Crews lower a pipe crawler into manholes on a rope, tail up. The rope hooks into a hoop over the tail, which is your part. It must take 500 N, pulled straight back at the middle of its bow.

Datum is the middle axle: distances run back from it and up. The hoop's underside is at 72 mm. Two M4 screws on spacer sleeves hold it to the tail, 204 mm back and 40 mm to each side. Further forward it laps on two arms, 8 mm wide and centred 77 mm to each side. Each has M3 threads at 62, 73 and 84 mm back. Forward of 55 mm back the arms step up to 78 mm, so the hoop must end behind that step.

Small tyres turn below, up to 65 mm high. Large ones begin 99 mm from the middle. The crawler's tail ends 218 mm back, and the hoop may reach 300. Sewage, grit and knocks; 300 a year.

All the fixing points lie at one height, so the hoop can be a flat piece. I laser-cut it from 6 mm stainless 304 plate, with no bends or welds, then tumble and polish it. It needs no coat that a hook would scrape off.

The limbs are 8 mm wide, like the arms they lie on, and run into a bow of 81 mm outside radius. It ends 256 mm back, which leaves 30 mm behind the tail for the hook. A cross web 14 mm wide takes the two M4 screws, so the pull goes into the tail close to the bow. Three countersunk M3 holes in each limb meet the arms.

For strength I treat the bow as a full ring, which overstates the bending: 0.318 x 500 x 77 = 12.2 N m. On 6 x 8² / 6 = 64 mm³ that is 191 MPa, still below the steel's yield at about 205.

The part in CadQuery (millimetres):

```python
"""Rear hoop. y runs back from the middle axle; z = 0 is the hoop's underside, 72 mm above that axle."""

import cadquery as cq

SIDES = (1, -1)
CLEARANCE = {2: 2.4, 2.5: 2.9, 3: 3.4, 4: 4.5, 5: 5.5, 6: 6.6, 8: 9}
HULL_L = 190
TAIL_L = 28
RAIL_W = 81
RAIL_BAR = 8
RAIL_T = 6
RAIL_BEND = 175
RAIL_LAP = (55, 91)
LAP_SCREWS = (62, 73, 84)
SONDE_SCREWS = [(s * 40, TAIL_L / 2) for s in SIDES]


def arch(r):
    """A plate with straight sides and a round rear end of radius r."""
    front = RAIL_LAP[0] + 0.3
    return (
        cq.Workplane("XY")
        .moveTo(r, front)
        .lineTo(r, RAIL_BEND)
        .threePointArc((0, RAIL_BEND + r), (-r, RAIL_BEND))
        .lineTo(-r, front)
        .close()
        .extrude(RAIL_T)
    )


bar = HULL_L + TAIL_L / 2
crossbar = cq.Workplane("XY").center(0, bar).rect(2 * RAIL_W, 14).extrude(RAIL_T)
windows = arch(RAIL_W - RAIL_BAR).cut(crossbar)

hoop = (
    arch(RAIL_W)
    .cut(windows)
    .edges("|Z")
    .filter(lambda e: abs(e.Center().y - bar) < 8)
    .fillet(3)
)
hoop = (
    hoop.faces(">Z")
    .workplane(origin=(0, 0, RAIL_T))
    .pushPoints([(x, bar) for x, _ in SONDE_SCREWS])
    .hole(CLEARANCE[4])
)
# For an ISO 10642 screw.
hoop = (
    hoop.faces(">Z")
    .workplane(origin=(0, 0, RAIL_T))
    .pushPoints([(s * (RAIL_W - RAIL_BAR / 2), y) for s in SIDES for y in LAP_SCREWS])
    .cskHole(CLEARANCE[3], 2.24 * 3, 90)
)

result = hoop
```
